A bought suction fan sits on top of a plastic air duct in a cleaning robot. Air must pass from duct to fan without leaking in between, and the joint must not buzz.

- Duct: flat top with a round hole of 36 mm.
- Fan: flat underside, 70 mm across, with a 32 mm inlet on the same axis. Its screws, on posts that stand on the duct, hold it 1.5 mm above the duct's top.
- The duct's top ends 26.7 mm from the axis at its nearest edge.
- Suction: 4 kPa.
- The fan turns at 18,000 rpm.
- Filtered air, up to 35 °C in the room.
- It is fitted once, before the fan is lowered straight down.
- 300,000 a year.

The fan's posts fix the gap at 1.5 mm, so the gasket carries no structural load and can be soft. Closed-cell foam seals at low pressure, and doesn't buzz between the two hard faces at the fan's 300 turns a second. A flat ring is die-cut from sheet.

Sheet of 2 mm is pressed to 1.5 mm, by a quarter. Open-cell foam pressed so little would let air through.

The bore is 36 mm, the same as the duct's hole, so the ring doesn't narrow the inlet. The outside is 50 mm, which leaves 1.7 mm to the duct's nearest edge and gives a band 7 mm wide. A band this wide still seals if the ring is laid a millimetre off centre. Glue on the duct keeps it in place until the fan is down.

The model, in OpenSCAD:

```openscad
// Fan gasket.

$fn = 96;

height = 2;
outer_d = 50;
inner_d = 36;
eps = 0.01;

difference() {
    cylinder(h = height, d = outer_d);
    translate([0, 0, -eps])
        cylinder(h = height + 2 * eps, d = inner_d);
}
```
